Design the part that closes the underside of a servo, over the motor's end and the wiring. Heights are from the body's lower face, x lengthwise from its middle, mm.
- Body: 40 x 20 outline. A rebate 1 deep and 18.4 wide runs from x = -16.4 to 19.2. Its corners are cut off at 45 degrees, by 5.4 at the 19.2 end and 2.6 at the other, and rounded to 3.2. M1.6 threads, 4 deep, at (±17.6, ±7.6).
- A gasket between the two, 0.5 thick, must close to 0.4.
- Motor: 17 across at x = 10, ending 11 below the face.
- Lead: three 1.5 cores side by side, leaving at the x = -20 end, 2.2 below the face. Both its ends are already connected, and it carries a rubber grommet with a neck 6.9 x 3.9, 2 long, and flanges 8 wide and 1.2 thick. The outer flange is open below the lead, 4.5 wide, so that the lead can turn down right at the neck.
- The closed servo, lead included, drops through a 40.5 x 20.5 opening; up to 15.5 is free below the face.
- No drive loads. Dust and splashes.
- 1,500 a year.

The lead can't be threaded through a hole, so the grommet's notch is open at the top and the grommet slides down into it. The notch is 6.6 wide, 0.3 less than the neck, which squeezes the rubber onto the cores. Outside it, a channel 8.4 wide and 1.6 deep takes the outer flange and lets the lead fold down within the 40 mm outline.

The rest is a cup milled from 6061 and anodised. Its floor is 0.8 mm thick and clears the motor by 0.2. The walls are 1.4 mm beside the motor and 1.6 along the wiring. Between the motor and the two nearest counterbores they thin to 0.5, below the screws' seats, where the clamping force doesn't pass.

A lip 1.4 high enters the 1 mm rebate and bottoms there, so the gasket stops at 0.4 however hard the screws are turned. The lip ends at x = -12, short of the grommet. Four M1.6 screws pass through the corners, with their heads sunk in counterbores 3.2 mm deep.

The part in CadQuery (millimetres):

```python
"""Bottom cover. A cup over the motor's brush end and the wiring; the grommet's notch is open to the seam. Origin: middle of the base."""

from math import sqrt
import cadquery as cq

M1_6_CLEAR = 1.8
EDGE = 0.1  # broken edge
CASE_L, CASE_W, CASE_R = 40, 20, 2
CASE_EDGE = 0.3
BASE_H, FLOOR_T, BASE_RIM, BASE_LIP_H, BASE_LIP_FROM = 11.6, 0.8, 0.2, 1.4, -12
BASE_SCREW_X = 17.6
BASE_SCREW_Y = 7.6
BASE_HEAD_ROOM = 3.3
BASE_HEAD_DEPTH = 3.2
CHANNEL_W, CHANNEL_T, END_WALL = 8.4, 1.6, 2  # the lead folds down into this channel, so that the case drops through a 40.5 x 20.5 cut-out
MOTOR_X = 10
RIM_L, RIM_W, RIM_CUT = 38, 18, 5.3
RIM_PLAY = 0.02
LEDGE = 0.6
CORNER_R = 3.2
MOTOR_BORE = 17.2
GROMMET_W = 6.6
GROMMET_H = 3.6
GROMMET_Z = BASE_H - GROMMET_H / 2
BAY_FROM = -CASE_L / 2 + CHANNEL_T + END_WALL
BASE_SCREWS = [(sx * BASE_SCREW_X, sy * BASE_SCREW_Y) for sy in (-1, 1) for sx in (-1, 1)]
UP = (True, True, False)


def behind(x, height):
    """A block over everything on the lead's side of x."""
    return cq.Workplane("XY").box(CASE_L, CASE_W, height, centered=UP).translate((x - CASE_L / 2, 0, 0))


def rim(height, grow=0.0, start=None):
    """The eight-sided outline of the lips and rebates, grown all round; start: cut off square at this x."""
    body = (
        cq.Workplane("XY")
        .box(RIM_L + 2 * grow, RIM_W + 2 * grow, height, centered=UP)
        .edges("|Z")
        .chamfer(RIM_CUT + grow * (2 - sqrt(2)))
    )
    if start is not None:
        body = body.cut(behind(start, height))
    return body.edges("|Z").fillet(CORNER_R)


def room(height, start=BAY_FROM):
    """The room inside the cup, from start to the far side of the motor."""
    motor = cq.Workplane("XY").center(MOTOR_X, 0).circle(MOTOR_BORE / 2).extrude(height)
    return rim(height, -LEDGE, start).union(motor)


def base_lip():
    """Round the motor and along both sides; it stops short of the grommet."""
    return rim(BASE_LIP_H, BASE_RIM - RIM_PLAY).cut(behind(BASE_LIP_FROM, BASE_LIP_H))


def notch():
    """The notch for the grommet, about the lead's middle: round below and square above."""
    r = GROMMET_H / 2
    top = r + BASE_LIP_H
    return (
        cq.Workplane("YZ", origin=(BAY_FROM, 0, GROMMET_Z))
        .moveTo(-GROMMET_W / 2, top)
        .vLine(-top)
        .tangentArcPoint((r, -r))
        .hLine(GROMMET_W - 2 * r)
        .tangentArcPoint((r, r))
        .vLine(top)
        .close()
        .extrude(-END_WALL)
    )


cup = (
    cq.Workplane("XY")
    .box(CASE_L, CASE_W, BASE_H, centered=UP)
    .edges("|Z")
    .fillet(CASE_R)
    .faces("<Z")
    .edges()
    .chamfer(CASE_EDGE)
    .faces(">Z")
    .edges()
    .chamfer(EDGE)
)
cup = cup.union(base_lip().translate((0, 0, BASE_H)))
cup = cup.cut(room(BASE_H + BASE_LIP_H).translate((0, 0, FLOOR_T)))

channel = cq.Workplane("XY", origin=(-CASE_L / 2, 0, 0)).box(2 * CHANNEL_T, CHANNEL_W, BASE_H, centered=UP)
cup = cup.cut(channel).cut(notch())

cup = (
    cup.faces("<Z")
    .workplane(origin=(0, 0, 0))
    .pushPoints(BASE_SCREWS)
    .cboreHole(M1_6_CLEAR, BASE_HEAD_ROOM, BASE_HEAD_DEPTH)
)

result = cup
```
